A drone's camera rolls on a horseshoe-shaped rail held between rollers. You are designing the front of the two plates that carry the rollers. Datum: the roll axis, y up.

Roller axles end on the plate's rear face, each with an M3 thread: two at (±64.2, 91.7), which bear the weight, and two at (±76, 131.6), which must be pushed onto the rail before tightening. Spacers meet it at (±95, 138) and hangers at (±31, 176), also M3.

The rail runs behind the plate between radii 120 and 144 and rolls 27° each way. Its front screws, at radius 131 and ±12.7° and ±38.1° from the top, must be reachable with a 2 mm key. The user should be able to see when the rail is level.

A fixed plate lies above, at y 189. A hard landing puts 11 N towards the roll axis on each lower axle hole. One per aircraft, 200 a year.

The landing loads lie in the plate's own plane and are small, so a routed 1.9 mm 7075-T6 sheet is enough, tumbled and anodised black.

The lower edge is an arch at radius 120.5, which follows the rail's inner edge, with a small notch at the top to mark level. The rail's edge is a plain arc, so the notch alone cannot show level. The rail's designer is therefore asked for a line 0.5 mm wide at the top of the rail's front face, from radius 120 to 124, laser-engraved after anodising so that it shows pale on black. The notch leaves the line in view, and the rail is level when the line stands in the middle of it. Two round ears of 9.5 mm radius reach below the rail to the weight-bearing axles. The top edge is at y 181.5, 7.5 mm under the fixed plate.

Most screw holes are 3.2 mm. The two upper axle holes are 3.8 mm, so those rollers can shift 0.4 mm onto the rail before they are tightened.

Key holes of 3.5 mm at ±25.4° line up with the inner rail screws when the rail is rolled 12.7°. The outer pair, at ±38.1°, is reached with the rail level, through holes that break out of the plate's edge. Three shallow recesses, 0.5 mm deep, are cut in the front face.

The part in CadQuery (millimetres):

```python
"""Head front plate."""

import math
import cadquery as cq

PLATE = 1.9
M2_5 = 2.5
M3 = 3
M4 = 4
CLEAR = {M2_5: 2.7, M3: 3.2, M4: 4.2}
HEAD_HANGER_X = 31
HEAD_SCREW_UP = 176
YOKE_IN = 120
YOKE_OUT = 144
YOKE_SCREW_R = 131
YOKE_STEP = 25.4
ROLL_STOP_ANGLE = 67  # a sleeve on these two screws meets the edge of the rear head plate
YOKE_ANGLES = sorted(s * a for s in (-1, 1) for a in (0.5 * YOKE_STEP, 1.5 * YOKE_STEP, ROLL_STOP_ANGLE, 3.5 * YOKE_STEP))
HEAD_TOP = 181.5
HEAD_CORNER = (95, 138)
HEAD_EAR = (63, 90)
HEAD_EAR_R = 9.5
KEY_HOLE = 3.5
HEAD_RECESSES, HEAD_RECESS_DEPTH = [(0, 141, 41, 26), (0, 160, 27, 34), (39, 161, 38, 11), (-47, 154, 15, 14)], 0.5
ROLLER_D = 16
AXLE_SET = 3.8  # the outer rollers are pushed onto the horseshoe in these holes, then tightened
AXLES = [(YOKE_IN - ROLLER_D / 2, a) for a in (-35, 35)] + [(YOKE_OUT + ROLLER_D / 2, a) for a in (-30, 30)]


def polar(r, angle):
    return r * math.cos(math.radians(angle)), r * math.sin(math.radians(angle))


def on_arc(r, angle):
    """A point of the horseshoe, by its angle from the crown."""
    return polar(r, 90 - angle)


def both_sides(half):
    """An outline from its right half."""
    return half + [(-x, y) for x, y in reversed(half) if x]


YOKE_HOLES = [on_arc(YOKE_SCREW_R, a) for a in YOKE_ANGLES]
AXLE_HOLES = [on_arc(*axle) for axle in AXLES]
HEAD_HOLES = both_sides([HEAD_CORNER, (HEAD_HANGER_X, HEAD_SCREW_UP)])


def holes(d, places):
    return cq.Workplane("XY").pushPoints(places).circle(d / 2).extrude(PLATE)


def head_plate():
    (ex, ey), arch = HEAD_EAR, YOKE_IN + 0.5
    ear = [(ex + dx, ey + dy) for dx, dy in (polar(HEAD_EAR_R, a) for a in (185, 260, 325))]
    return (
        cq.Workplane("XY")
        .moveTo(*on_arc(arch, 1.7))
        .threePointArc(on_arc(arch, 13), on_arc(arch, 25.5))
        .lineTo(*ear[0])
        .threePointArc(ear[1], ear[2])
        .lineTo(104, 140)
        .lineTo(90, 149)
        .threePointArc((69, 161), (52, HEAD_TOP))
        .lineTo(0, HEAD_TOP)
        .lineTo(0, arch + 4)  # the notch marks level
        .close()
        .extrude(PLATE)
        .mirror("YZ", union=True)
        .edges("|Z")
        .filter(lambda e: e.Center().y > ey + HEAD_EAR_R and abs(e.Center().x) > 10)
        .fillet(3)
        .edges("|Z")
        .filter(lambda e: abs(e.Center().x) < 0.1 and e.Center().y < HEAD_TOP - 1)
        .fillet(1.3)
        .cut(holes(CLEAR[M3], AXLE_HOLES[:2] + HEAD_HOLES))
        .cut(holes(AXLE_SET, AXLE_HOLES[2:]))
        .cut(holes(KEY_HOLE, both_sides([on_arc(YOKE_SCREW_R, YOKE_STEP)])))  # a key reaches the horseshoe's screws
    )


part = head_plate().cut(holes(KEY_HOLE, both_sides([YOKE_HOLES[5]])))
for x, y, w, h in HEAD_RECESSES:
    recess = (
        cq.Workplane("XY", origin=(x, y, PLATE))
        .rect(w, h)
        .extrude(-HEAD_RECESS_DEPTH)
        .edges("|Z")
        .fillet(3)
    )
    part = part.cut(recess)

result = part
```
